Each of the eight joint drives of an exoskeleton suit has a motor standing out from it, which needs a guard against knocks and dust; at two suits a year that makes 16 guards. Heights count from the drive's flat end face: a round spigot of 48.95 mm rises 5 mm, three M3 threads lie on a 59 mm circle at 60°, 180° and 300°, and the motor, 40 mm across, ends at most 120.2 mm up. At 0° its cable outlet, 8 mm wide, reaches 25 mm from the axis and up to 24.7 mm high, and the guard must go on with the lead already fitted; a plastic cover, put on later, closes round the guard with a 52.8 mm opening, which lies somewhere between 11 and 43 mm up, depending on the joint.

This is a closed cup that locates on the spigot, so I turn it hollow from 6061-T6 bar; 16 a year justify no tooling.

The 49 mm bore centres it on the spigot. Outside it is 52 mm across up to 35 mm, which leaves at least 0.4 mm all round in the cover's opening, then tapers to 47 mm. The wall is 1.5 mm at the root and about 1.1 mm near the tip. The end is 2 mm thick and starts at 121 mm, 0.8 mm beyond the longest motor.

A flange 67 mm across and 3 mm thick takes the three M3 screws, whose heads just clear the root. A slot 11 mm wide and 26 mm high runs out through the flange at 0°, so the sleeve slides down over the outlet and its lead.

CAD program (build123d, mm):

```python
"""Motor sleeve."""

import math
from build123d import *

LEAD = 0.4  # lead-in chamfer
CLEAR = {3: 3.4, 4: 4.5, 5: 5.5, 6: 6.6, 8: 9}
NECK_PILOT = (49, 5)
SLEEVE_L, SLEEVE_ROOT, SLEEVE_TIP, SLEEVE_END = 123, 52, 47, 2
SLEEVE_FLANGE, SLEEVE_FLANGE_T, SLEEVE_PCD, SLEEVE_SLOT = 67, 3, 59, (11, 26)
SLEEVE_ANGLES = (60, 180, 300)
LOW = (Align.CENTER, Align.CENTER, Align.MIN)
HIGH = (Align.CENTER, Align.CENTER, Align.MAX)
UP = (0, 0, 1)
CUT = Mode.SUBTRACT


def polar(r, degrees):
    return r * math.cos(math.radians(degrees)), r * math.sin(math.radians(degrees))


def circle_of(diameter, angles, z=0):
    return [(*polar(diameter / 2, a), z) for a in angles]


def facing(point, way):
    """A place whose z axis points along way."""
    return Plane(point, x_dir=(0, 1, 0) if abs(way[0]) > 0.9 else (1, 0, 0), z_dir=way).location


def chamfered(profile):
    """A turned profile of points (diameter, z) or (diameter, z, chamfer), as points (radius, z)."""
    points, out = [Vector(p[0] / 2, p[1]) for p in profile], []
    for k, p in enumerate(points):
        near = (points[k - 1], points[(k + 1) % len(points)])
        out += [p + (n - p).normalized() * profile[k][2] for n in near] if len(profile[k]) > 2 else [p]
    return [(p.X, p.Y) for p in out]


def half_section(profile):
    return Face(Wire.make_polygon([(r, 0, z) for r, z in chamfered(profile)]))


def bored(d, depth, places, way=UP):
    """Flat-bottomed holes, depth deep from places on a face that looks along way."""
    with Locations([facing(p, way) for p in places]):
        Cylinder(d / 2, depth, align=HIGH, mode=CUT)


SLEEVE_PROFILE = [(NECK_PILOT[0], 0, LEAD), (SLEEVE_FLANGE, 0, LEAD), (SLEEVE_FLANGE, SLEEVE_FLANGE_T, LEAD), (SLEEVE_ROOT, SLEEVE_FLANGE_T), (SLEEVE_ROOT, 35),
                  (SLEEVE_TIP, SLEEVE_L, 1.2), (0, SLEEVE_L), (0, SLEEVE_L - SLEEVE_END), (SLEEVE_TIP - 2, SLEEVE_L - SLEEVE_END), (NECK_PILOT[0], 35)]

with BuildPart() as sleeve:
    revolve(half_section(SLEEVE_PROFILE), Axis.Z)
    bored(CLEAR[3], SLEEVE_FLANGE_T, circle_of(SLEEVE_PCD, SLEEVE_ANGLES, SLEEVE_FLANGE_T))
    with Locations((SLEEVE_FLANGE / 2, 0, 0)):  # slot for the motor's cable outlet
        Box(30, *SLEEVE_SLOT, align=LOW, mode=CUT)

result = sleeve.part
```
